Close the bottom of a small air cylinder. The cap sits in a 45 mm seat, on a DIN 472 retaining ring whose upper face is our zero. A shoulder above limits it to a height of 4.2 mm.

The piston lands on the cap with a flat stop, 32 mm across, at a height of 3.0 mm. Outside that stop its underside is at 4.75 mm. Air comes in from the side between 3.45 and 5.45 mm and must spread under the piston's rim while it rests there.

The joint is sealed by an O-ring, 42 × 1.5 mm. The cap carries 8 bar from inside, or the piston's 1,040 N when it lands. Filtered air, 5 to 60 °C; 1,500 pieces a year.

A plain disc at the piston's landing height would be 3 mm thick, with little left beside a 2 mm O-ring groove. I make the cap 4 mm thick and sink a recess 35 mm wide and 1 mm deep for the stop. The rim gives the groove 1 mm of metal on each side and still leaves 0.75 mm under the piston for air.

All of it is round, so it is turned from 6061-T6 bar, parted off, faced and anodised. The diameter is 44.9 mm, a free fit in the seat. The groove leaves 1.2 mm for the 1.5 mm cord, a squeeze of 20%.

The 3 mm floor carries the load. At 8 bar it bends with 1.24 × 0.8 × 22.5² / 3² = 56 MPa, and the piston's landing gives about 75 MPa. Both are far below the alloy's yield. Chamfers of 0.3 mm on both rims help the cap into its seat.

The model, in build123d:

```python
"""End cap."""

from build123d import *

EDGE = 0.3
GLAND_W = 2
GLAND_DEPTH = 1.2
MOUTH_D = 45
CAP_D, CAP_T, CAP_RECESS_D, CAP_RECESS = MOUTH_D - 0.1, 4, 35, 1  # its rim leaves an air gap under the piston
HANGING = (Align.CENTER, Align.CENTER, Align.MAX)
STANDING = (Align.CENTER, Align.CENTER, Align.MIN)
OUTWARD = (Align.MIN, Align.CENTER)

with BuildPart() as cap:
    Cylinder(CAP_D / 2, CAP_T, align=STANDING)
    with Locations((0, 0, CAP_T)):
        Cylinder(CAP_RECESS_D / 2, CAP_RECESS, align=HANGING, mode=Mode.SUBTRACT)
    rims = cap.edges().group_by(Axis.Z)
    chamfer(rims[0] + rims[-1], EDGE)
    with BuildSketch(Plane.XZ):
        with Locations((MOUTH_D / 2 - GLAND_DEPTH, CAP_T / 2)):
            Rectangle(GLAND_DEPTH, GLAND_W, align=OUTWARD)
    revolve(axis=Axis.Z, mode=Mode.SUBTRACT)

result = cap.part
```
